Design the running wheel of a 39 t rail cart: P38 rail, 1,435 mm gauge, with about 11 mm of total play between flanges and rails. The wheel bears 96 kN, some 10 kN sideways, and up to 2,160 N m of drive torque.

Zero is the plane where the tread meets its guiding face, 712 mm from the track's middle; plus is outward. The axle lies 200 mm above the rail head. The wheel is pressed on a 110 mm seat (made 0.09 over) against a shoulder at -15, with a seal sleeve against its hub at +90. The key is 28 x 16 x 90 mm, sunk 10 mm into the axle.

Bearing caps of 232 mm diameter stand at -68 and +94, and the housings' raw cast faces, beyond a radius of 128 mm, at -79 and +105. Rail fastenings leave 30 mm free below the rail head. Fitters need to sling the wheel and pull it off. 240 a year, for dusty halls.

At 240 a year a sand casting pays: it brings the dished shape near to size, and only the working faces are machined. I choose 42CrMo4, hardened to 35 HRC, since 96 kN on about 45 mm of rail head gives a contact pressure near 630 MPa.

The tread is 400 mm in diameter and 100 mm wide, which keeps it on the rail through all the play and 5 mm off the housing. One flange, 25 mm high and 25 mm thick, guides it inside the rail, with a 4 mm radius at its root.

The hub is 160 mm in diameter and 105 mm long, from shoulder to sleeve. A 45 mm disc joins it to a 35 mm rim and stands over the rail's middle. The hollows on both sides save weight, and have sloped walls and 12 mm radii for the mould. Six 25 mm holes in the disc take slings and a puller. The bore is ground after hardening, for the press fit.

The part in CadQuery (millimetres):

```python
"""Wheel. Single-flanged crane wheel"""

import cadquery as cq

WHEEL_D, TREAD_W, WHEEL_FLANGE = 400, 100, 25
AXLE_Z = WHEEL_D / 2 + WHEEL_FLANGE  # off the track the cart stands on its flanges
HUB_D, HUB_IN, HUB_OUT, RIM_BORE = 160, -15, 90, 330
DISC_IN, DISC_OUT, DISH_SLOPE, DISH_R = 0, 45, 5, 12
DISC_PCD, DISC_HOLE = 245, 25  # for slings and the puller
TREAD_ROOT_R, TREAD_EDGE = 4, 4
WHEEL_SEAT = 110
WHEEL_KEY = (28, 16, 90, 10)
CAST_STOCK = 3


def profile(points):
    """A round piece from half its section, as (radius, z)."""
    return cq.Workplane("XZ").polyline(points).close().revolve(360, (0, 0, 0), (0, 1, 0))


def keyway_top(bore, key):
    return bore / 2 + key[1] - key[3] + 0.4


def keyway(bore, key):
    top = keyway_top(bore, key)
    return cq.Workplane("XY").center(top / 2, 0).rect(top, key[0]).extrude(TREAD_W, both=True)


def wheel_dish(floor, face, floor_side):
    """The cast hollow on one side of the disc"""
    hub, rim = HUB_D / 2, RIM_BORE / 2
    dish = profile([(hub, face), (hub + DISH_SLOPE, floor), (rim - DISH_SLOPE, floor), (rim, face)])
    return dish.faces(floor_side).edges("%CIRCLE").fillet(DISH_R)


bore, tread, middle = WHEEL_SEAT / 2, WHEEL_D / 2, (HUB_D + RIM_BORE) / 4
wheel = profile([
    (bore, HUB_IN), (middle, HUB_IN), (middle, -WHEEL_FLANGE), (AXLE_Z, -WHEEL_FLANGE), (AXLE_Z, 0), (tread, 0),
    (tread, TREAD_W), (middle, TREAD_W), (middle, HUB_OUT), (bore, HUB_OUT),
])

# bore, flange and tread edges, then the tread root
wheel = (
    wheel
    .edges("%CIRCLE").edges(cq.selectors.RadiusNthSelector(0)).chamfer(2)
    .edges("%CIRCLE").edges(cq.selectors.RadiusNthSelector(-1)).chamfer(TREAD_EDGE)
    .faces(">Z").edges("%CIRCLE").edges(cq.selectors.RadiusNthSelector(-1)).chamfer(TREAD_EDGE)
    .edges("%CIRCLE").filter(lambda e: abs(e.Center().z) < 1 and abs(e.radius() - tread) < 1).fillet(TREAD_ROOT_R)
)

wheel = (
    wheel
    .cut(wheel_dish(DISC_IN, -WHEEL_FLANGE - 2 * CAST_STOCK, ">Z"))
    .cut(wheel_dish(DISC_OUT, TREAD_W + 2 * CAST_STOCK, "<Z"))
    .copyWorkplane(cq.Workplane("XY", origin=(0, 0, DISC_OUT)))
    .polarArray(DISC_PCD / 2, 30, 360, 6)
    .hole(DISC_HOLE)
    .cut(keyway(WHEEL_SEAT, WHEEL_KEY))
)

result = wheel
```
